In each rear leg of a toy, a two-part case holds a motor and gears; this is the half toward the body, 120,000 a year, identical in both legs, which are mirror images. The origin is the wheel axle on the case's joint, x up the leg, z outward. The 3.5 mm axle has a clip at z -4.8. Gears run on 2 mm pins at x 12.6, 23.1 and 33.6; their undersides are at z 1.1, -1.1 and -4.0, and their largest radius is 8.3 mm. The output gear's is 10. The motor, 20.1 mm across with flats 15.1 apart, spans x 46.5 to 71.5, and its pinion pushes the gear at x 33.6 down near x 41. The leg has 1.9 mm pins at (42.5, ±6) and a 2.5 mm hole 6.6 mm beside the axle, at z -7. At clutch slip the first pin takes 11 N.

I mould the half in acetal because the axle turns directly in it, in a 3.7 mm bore, and acetal slides well on steel. Walls are 1.2 mm, except the one between the gears and the motor, which the draft on both its sides thins to 1.0 mm at the joint. The gear chamber is 17.8 mm wide inside, so the wheels clear it by about 0.6 mm.

Each gear pin stands in a 3.7 mm post. Two posts stop 0.2 mm below their gears. The third meets its gear, and a pad at x 40.1 to 41.5 backs that gear's rim under the motor's pinion. Without the pad the rim would tip away and the mesh would lose depth. The 11 N on the first pin is shared with the outer half, and bears on 3.1 mm of post at about 1 MPa.

The cradle follows the motor's flats with 0.08 mm of play, so the can cannot turn. Three ears take the screws of the outer half. There is a screw post on each side of the axle though a leg uses only one, so one mould serves both legs.

The part in build123d (millimetres):

```python
"""Gear case inner."""

import math
from types import SimpleNamespace as Sizes
from build123d import *

DRAFT = 0.7  # of bosses, ribs and bores
TAPER = math.tan(math.radians(DRAFT))
GROOVE = 0.6
PIN_D = 2.0
SCREW = Sizes(d=2.2, length=6.5, head=4.2, head_height=1.8, pilot=1.65, clear=2.5, well=4.7, post=4.3, tube=7.0, floor=1.5)
AXLE_BORE = 3.7
BEARING_D = 6.4
AXLE_COLLAR = -4.8
COLLAR = 1.0
MODULE = 0.5
LAST_MODULE = 0.6
PINION_TEETH = 10
WHEEL_TEETH = 32
THIRD_X = LAST_MODULE * (PINION_TEETH + WHEEL_TEETH) / 2
SECOND_X = THIRD_X + MODULE * (PINION_TEETH + WHEEL_TEETH) / 2
CROWN_X = 2 * SECOND_X - THIRD_X
MOTOR_X = 46.5
CROWN_Z, SECOND_Z, THIRD_Z = (-4.0, -2.8, 1.0), (-1.1, 0.7, 3.5), (1.1, 3.1, 7.3)  # wheel's underside, wheel's top, pinion's end
CROWN_PAD = (6.5, 7.9, 2.5)
DOG_R = 5.6
DOG_Z = (9.0, 10.6)
CLUTCH_ROOF = DOG_Z[1] + COLLAR + 0.3  # the drive axle's collar meets it when the wheel is pulled
GEAR_PIN_D = 2
GEAR_BORE = 2.15
END_FLOAT = 0.2
GEAR_PINS = ((CROWN_X, -5.9, CROWN_Z), (SECOND_X, -5.9, SECOND_Z), (THIRD_X, -2.2, THIRD_Z))
CASE_WALL, CASE_HALF, CASE_R, CASE_Z = 1.2, 10.1, 11.7, (-7.0, 8.8)
CASE_POST_Y = 6.6
CASE_EARS = ((-14.2, 0), (61, 14), (61, -14))
CASE_PINS = ((42.5, 6), (42.5, -6))  # where pins of the inner leg shell clock the case
MOTOR = Sizes(d=20.1, flats=15.1, body=25, cap=5, tabs=3, tab_x=6.6, shaft=2, shaft_length=9, boss=6.1, boss_height=1.6)  # size 130


def rod(start, way, length, d, d_end=None):
    """A round post or hole; d_end tapers it."""
    plane = Plane(start, z_dir=way)
    return Solid.make_cylinder(d / 2, length, plane) if d_end is None else Solid.make_cone(d / 2, d_end / 2, length, plane)


def drafted(start, way, length, d):
    """A post or cored hole of size d at start, which widens by its draft."""
    return rod(start, way, length, d, d + 2 * length * TAPER)


def block(x0, x1, y0, y1, z0, z1):
    return Solid.make_box(abs(x1 - x0), abs(y1 - y0), abs(z1 - z0), Plane((min(x0, x1), min(y0, y1), min(z0, z1))))


def faceted(*rings):
    """A solid with flat faces through rings of corners."""
    rings = [[Vector(p) for p in ring] for ring in rings]
    sides = [(a[k - 1], a[k], b[k], b[k - 1]) for a, b in zip(rings, rings[1:]) for k in range(len(a))]
    return Solid(Shell([Face(Wire.make_polygon(corners)) for corners in (rings[0], rings[-1], *sides)]))


def grown(points, out):
    """A polygon with each side moved outward."""
    points = [complex(*p) for p in points]
    turn = math.copysign(1, sum((a.conjugate() * b).imag for a, b in zip(points, points[1:] + points[:1])))
    ways = [(b - a) / abs(b - a) * -1j * turn for a, b in zip(points[-1:] + points, points + points[:1])]
    moved = [p + out * (a + b) / (1 + (a.conjugate() * b).real) for p, a, b in zip(points, ways, ways[1:])]
    return [(p.real, p.imag) for p in moved]


def tower(points, z0, z1, draft=0.0):
    """An (x, y) polygon drawn along z; it widens toward z1 by the draft."""
    wider = grown(points, abs(z1 - z0) * math.tan(math.radians(draft)))
    return faceted([(*p, z0) for p in points], [(*p, z1) for p in wider])


def oblong(a0, a1, b0, b1):
    return [(a0, b0), (a1, b0), (a1, b1), (a0, b1)]


def stroke(points, width=GROOVE):
    """The polygon round a line of that width."""
    points = [complex(*p) for p in points]
    ways = [(b - a) / abs(b - a) * 1j for a, b in zip(points, points[1:])]
    sides = [width / 2 * (a + b) / (1 + (a.conjugate() * b).real) for a, b in zip(ways[:1] + ways, ways + ways[-1:])]
    return [(p.real, p.imag) for p in [p + s for p, s in zip(points, sides)] + [p - s for p, s in zip(points, sides)][::-1]]


def turned(points):
    """An (r, z) polygon turned about z."""
    return Solid.revolve(Face(Wire.make_polygon([(r, 0, z) for r, z in points])), 360, Axis.Z)


def one(shapes):
    return Compound(list(shapes)) if isinstance(shapes, list) else shapes


def joined(bodies):
    return one(bodies[0].fuse(*bodies[1:])) if len(bodies) > 1 else bodies[0]


def common(body, other):
    return Compound(one(body.intersect(other)).solids())


def gear_bore(d=GEAR_BORE):
    return rod((0, 0, -10), (0, 0, 1), 30, d)


def motor_chamber(way, out):
    """Half the cradle of the motor, grown by out."""
    ends = oblong(MOTOR_X - out, MOTOR_X + MOTOR.body + out, -20, 20)
    return common(rod((MOTOR_X - 5, 0, 0), (1, 0, 0), MOTOR.body + 10, MOTOR.d + 2 * out), tower(ends, way * (MOTOR.flats / 2 + out), 0, 1))


def case_body(way, out):
    """Half the gear case, grown by out: chambers for the gears, the clutch and the motor."""
    top = abs(CASE_Z[way > 0]) + out
    lean = top * TAPER
    chambers = [drafted((0, 0, way * top), (0, 0, -way), top, 2 * (CASE_R + out - lean)), tower(grown(oblong(0, MOTOR_X, -CASE_HALF, CASE_HALF), out - lean), way * top, 0, DRAFT),
                motor_chamber(way, CASE_WALL + 0.08 + out)]
    if way > 0:
        chambers.append(drafted((0, 0, CLUTCH_ROOF + CASE_WALL + out), (0, 0, -1), 6, 2 * (DOG_R + 0.4 + CASE_WALL + out)))
    return joined(chambers)


def motor_passages():
    """Notches for the motor's front boss, and for its rear bearing and terminals."""
    back = MOTOR_X + MOTOR.body
    return [rod((MOTOR_X - 3, 0, 0), (1, 0, 0), MOTOR.body + 8, MOTOR.boss + 0.1), block(back - 1, back + 4, -8, 8, -1.3, 1.3)]


def case_ears(top):
    """Bosses for the case's screws, each on a web."""
    webs = [tower(stroke([(x, y), (x, 0.6 * y) if y else (0.7 * x, 0)], 4), top, 0, DRAFT) for x, y in CASE_EARS]
    return webs + [drafted((*at, top), (0, 0, -top), abs(top), 5.4) for at in CASE_EARS]


floor, down = CASE_Z[0], (0, 0, -1)
seats = ((CROWN_X, CROWN_Z[0]), (SECOND_X, SECOND_Z[0] - END_FLOAT), (THIRD_X, THIRD_Z[0] - END_FLOAT))  # the pinion's force keeps the crown on its post and pad
inner, outer, half = CROWN_PAD
posts = [drafted((x, 0, z), down, z - floor - 0.5, 3.7) for x, z in seats] + [tower(oblong(CROWN_X + inner, CROWN_X + outer, -half, half), CROWN_Z[0], floor + 0.5, DRAFT)]
posts += [drafted((0, y, floor + 6.4), down, 6, SCREW.post) for y in (-CASE_POST_Y, CASE_POST_Y)]
with BuildPart() as case:
    add(case_body(-1, 0.0))
    add(case_ears(-6))
    add(case_body(-1, -CASE_WALL), mode=Mode.SUBTRACT)
    add([*posts, drafted((0, 0, AXLE_COLLAR - END_FLOAT), down, 1.5, BEARING_D)])
    add([Pos(*at, floor) * turned([(0, 0), (PIN_D / 2 + 0.35, 0), (PIN_D / 2 + 0.05, 0.3), (PIN_D / 2 + 0.05, 2), (0, 2)]) for at in CASE_PINS], mode=Mode.SUBTRACT)
    add([*motor_passages(), gear_bore(AXLE_BORE), *(rod((x, 0, z - 0.1), (0, 0, 1), 12, GEAR_PIN_D + 0.04) for x, z, _ in GEAR_PINS)], mode=Mode.SUBTRACT)
    add([drafted((*at, -7), (0, 0, 1), 8, SCREW.pilot - 0.07) for at in CASE_EARS] + [drafted((0, y, 0), down, 8, SCREW.pilot - 0.07) for y in (-CASE_POST_Y, CASE_POST_Y)], mode=Mode.SUBTRACT)

result = case.part
```
